We need the arm that carries a 5 kg pole-top fuse from its cross-arm, 30,000 a year.

- At one end it is joined for good to a steel band of 71 mm outside diameter, 25 mm high and 3 thick, at the band's mid-height.
- At the other it lies on a level cross-arm under two M12 bolts, 38 mm apart in line with the arm.
- With the arm level, the band's axis leans 20 degrees forward.
- Sheds of 91 mm diameter stand above and below the band; bolts and spanner must clear them.
- Worst load: 250 N towards the cross-arm, square to the band's axis and 194 mm above the band's middle.
- It lives outdoors in rain.

Bending settles this part. The nearer bolt hole sits 46 mm from the band, clear of the sheds, and the 20 degree slope adds 16 mm to the lever there: 250 N x 210 mm = 52 N m. With a strap 34 mm wide and a 13.5 mm hole, 20.5 mm of steel is left. At 8 mm thick that sees 240 MPa, which S355 bears; at 6 mm it would see 427 and yield.

It is a flat blank, pierced and cut in a press, 100 mm long on its centre line. The inner end is a hollow saddle, drawn out for the slope, for a weld above and below. Its lower edge fits the band closely. As the blank is cut square, the upper edge stands 8 mm x sin 20 = 2.7 mm off the band, and the weld above must be a fillet that bridges this gap, with legs 2.7 mm longer than on a close fit. The second hole is 16 mm from the crowned outer end. Zinc goes on after welding, to cover the seam as well.

The model, in OpenSCAD:

```openscad
// Mounting strap.

$fn = 96;

seat_d = 65;
seat_r = seat_d / 2;
band_t = 3;

// one heavy gauge bears a pull of 250 N on a conductor
strap_t = 8;
strap_w = 34;
strap_l = 100;
strap_crown = 8;
strap_slope = 20;

// for two M12 bolts of the cross-arm
strap_hole = 13.5;
strap_hole_pitch = 38;
strap_hole_end = 16;

ring = seat_r + band_t;
half = strap_w / 2;
horn = (ring - sqrt(pow(ring, 2) - pow(half, 2))) / cos(strap_slope);

// Arc across the strap with its apex at [x, 0] and its ends at x + rise;
// side = 1 runs towards +y, side = -1 towards -y.
function end_arc(x, rise, side, steps = $fn / 2) =
    let (r = (pow(rise, 2) + pow(half, 2)) / (2 * rise),
         a = asin(half / r))
    [for (i = [0 : steps])
        let (t = side * a * (2 * i / steps - 1))
        [x + r * (1 - cos(t)), r * sin(t)]];

linear_extrude(height = strap_t)
    difference() {
        polygon(concat(
            end_arc(0, horn, 1),  // saddle on the band
            end_arc(-strap_l, strap_crown, -1)
        ));
        for (i = [0 : 1])
            translate([strap_hole_end + i * strap_hole_pitch - strap_l, 0])
                circle(d = strap_hole);
    }
```
